Design the gripping face for a robot finger that holds dry, round steel blanks of 24 to 28 mm and up to 0.5 kg, moved at up to 2 g. Measure y from the blank's axis and z along it, outward from the jaw face on which the finger stands. With the jaws open, the finger offers a flat seat at y = 20 mm, 14 mm wide, from z = 27 to 40 mm, with two blind holes 4 mm deep: 4 mm wide at z = 31 and 3 mm wide at z = 36.5. Two opposed fingers each close by up to 6 mm and press with about 60 N. Open, they must clear the largest blank by at least 1 mm a side. Each arm has four such fingers, so 6,000 pieces are needed a year.

Friction carries the blank. Rubber on dry steel gives about 0.7, so two pads hold 2 × 60 × 0.7 = 84 N, against 15 N for 0.5 kg lifted at 2 g, its own weight included. I take nitrile rubber, which stands traces of oil, at 80 Shore A, so that the blank stays put.

A 120° groove along z centres the blank; its root leaves 2 mm of rubber on the seat. Across it, two lips rounded to 2.2 mm, with a hollow between them, steady the blank against tilting. The lower lip stands prouder and touches 0.2 to 0.3 mm earlier, which the rubber must take up. Open, a 28 mm blank has about 2 mm a side; a 24 mm one is reached after 4.2 mm of travel.

Two unlike studs, 3.5 mm long, let the pad go on one way only and take the weight off the bond. The mould parts at the back, so no flash lies on the gripping face.

The part in FreeCAD (millimetres):

```python
"""Finger pad. Nitrile rubber of 80 Shore A, bonded with toughened acrylic; its studs locate it and take the weight of the work."""

import math

import FreeCAD as App
import Part
from FreeCAD import Vector

LEAD = 0.5  # lead-in chamfers
BOND = 0.05  # glue line round a stud
FINGER_T = 14
FINGER = ((6.5, 0), (23, 0), (29, 14), (29, 29), (26, 40), (14, 40), (17, 35), (14, 29), (21, 27), (22, 21), (20, 14), (15, 10), (6.5, 10))
FINGER_VEE, VEE_ANGLE = 18, 120  # lengthwise groove in the pad: y of its root, and its angle
PAD_Y, PAD_STUDS, STUD_L = 20, ((4, 31), (3, 36.5)), 3.5  # back of the rubber pad; diameter and z of its studs, which fit one way only


def prism(points, direction):
    """Solid from the corners of its base."""
    return Part.Face(Part.makePolygon(points + points[:1])).extrude(direction)


# the finger's outline, rounded, and the part of it before the seat
finger = prism([Vector(-FINGER_T / 2, y, z) for y, z in FINGER], Vector(FINGER_T, 0, 0))
corners = [
    e for e in finger.Edges
    if e.BoundBox.XLength > FINGER_T / 2 and e.CenterOfMass.y > 10 and e.CenterOfMass.z > 9
]
finger = finger.makeFillet(2.2, corners)
pad = finger.common(Part.makeBox(FINGER_T + 2, PAD_Y, FINGER[4][1], Vector(-FINGER_T / 2 - 1, 0, FINGER[9][1])))

# lengthwise groove
vee_y = FINGER_VEE - FINGER_T / 2 / math.tan(math.radians(VEE_ANGLE / 2))
vee = prism(
    [
        Vector(0, FINGER_VEE, FINGER[9][1]),
        Vector(-FINGER_T / 2, vee_y, FINGER[9][1]),
        Vector(FINGER_T / 2, vee_y, FINGER[9][1]),
    ],
    Vector(0, 0, FINGER[4][1]),
)
pad = pad.cut(vee)

# studs on the back, with a lead-in at their ends
back = Vector(0, 1, 0)
studs = []
for d, z in PAD_STUDS:
    r = d / 2 - BOND
    studs.append(Part.makeCylinder(r, STUD_L - LEAD, Vector(0, PAD_Y, z), back))
    studs.append(Part.makeCone(r, r - LEAD, LEAD, Vector(0, PAD_Y + STUD_L - LEAD, z), back))

result = pad.multiFuse(studs).removeSplitter()
Part.show(result)
```
